This bracket joins the moving end of a cable chain to the edge of a machine's saddle and lets the cables turn down and under the saddle. The saddle's edge is a vertical face 20 mm high with two M5 threads 60 mm apart, 10 mm below its top. From that top edge, the chain's end link must sit on a level seat 42 mm down, with its two M4 screws 106 mm out and 70 mm apart. The chain is 92 mm wide and comes from the side away from the saddle; its weight and that of its cables put about 10 N on the seat. A cable bundle must drop between the end link and the saddle; ten brackets are needed a year.

The seat is lower than the saddle and well out from it, so the natural shape is an angle: a 45 mm upright against the edge and a floor 122 mm long, both as wide as the chain. It is laser-cut from 3 mm S235 and bent once. The cables need a way down, so the floor has a 74 x 56 mm window with 6 mm corner radii. That leaves two strips 9 mm wide beside the window, the weakest place. With 10 N at 90 mm from the window's near edge, 0.9 N m on 18 x 3 mm of section gives 33 MPa, far below yield. Beyond the window, 50 mm of full floor carries the end link's two 4.5 mm holes.

The part in CadQuery (millimetres):

```python
"""X chain bracket, drawn where it sits on the saddle, with y from the saddle's middle: the saddle's top at z = 50, its edge at y = 120, the chain's middle at x = -718."""

import cadquery as cq

BOTH = (-1, 1)
CLEAR = {4: 4.5, 5: 5.5}
CAR_H = 30
SADDLE_Y = 245
SADDLE_W = 240
SADDLE_T = 20
SADDLE_TOP = CAR_H + SADDLE_T
X_CHAIN = dict(width=92, pitch=42)
CHAIN_WALL = 4
X_CHAIN_X = -718
X_CHAIN_Y1 = 450
X_CHAIN_SEAT = 8
BRACKET_T = 3
X_BRACKET_SCREWS = [(X_CHAIN_X + s * 30, CAR_H + SADDLE_T / 2) for s in BOTH]


def chain_holes(chain):
    return [s * (chain["width"] / 2 - CHAIN_WALL - 7) for s in BOTH]


end, low = X_CHAIN_Y1 + X_CHAIN["pitch"] - 5 - SADDLE_Y, X_CHAIN_SEAT - BRACKET_T
edge = SADDLE_W / 2

# bent sheet: the inside radius is BRACKET_T
bracket = (
    cq.Workplane("YZ", origin=(X_CHAIN_X - X_CHAIN["width"] / 2, 0, 0))
    .moveTo(edge, SADDLE_TOP)
    .lineTo(edge, low + 2 * BRACKET_T)
    .tangentArcPoint((edge + 2 * BRACKET_T, low), relative=False)
    .lineTo(end, low)
    .lineTo(end, low + BRACKET_T)
    .lineTo(edge + 2 * BRACKET_T, low + BRACKET_T)
    .tangentArcPoint((edge + BRACKET_T, low + 2 * BRACKET_T), relative=False)
    .lineTo(edge + BRACKET_T, SADDLE_TOP)
    .close()
    .extrude(X_CHAIN["width"])
)

screw_holes = (
    cq.Workplane("XZ", origin=(0, edge, 0))
    .pushPoints(X_BRACKET_SCREWS)
    .circle(CLEAR[5] / 2)
    .extrude(-BRACKET_T)
)

# way for the cables
y0, y1 = edge + 16, end - 50
window = (
    cq.Workplane("XY", origin=(X_CHAIN_X, (y0 + y1) / 2, low))
    .rect(2 * 37, y1 - y0)
    .extrude(BRACKET_T)
    .edges("|Z")
    .fillet(6)
)

seat_holes = (
    cq.Workplane("XY", origin=(X_CHAIN_X, X_CHAIN_Y1 + X_CHAIN["pitch"] / 2 - SADDLE_Y, low))
    .pushPoints([(x, 0) for x in chain_holes(X_CHAIN)])
    .circle(CLEAR[4] / 2)
    .extrude(BRACKET_T)
)

result = bracket.cut(screw_holes).cut(window).cut(seat_holes)
```
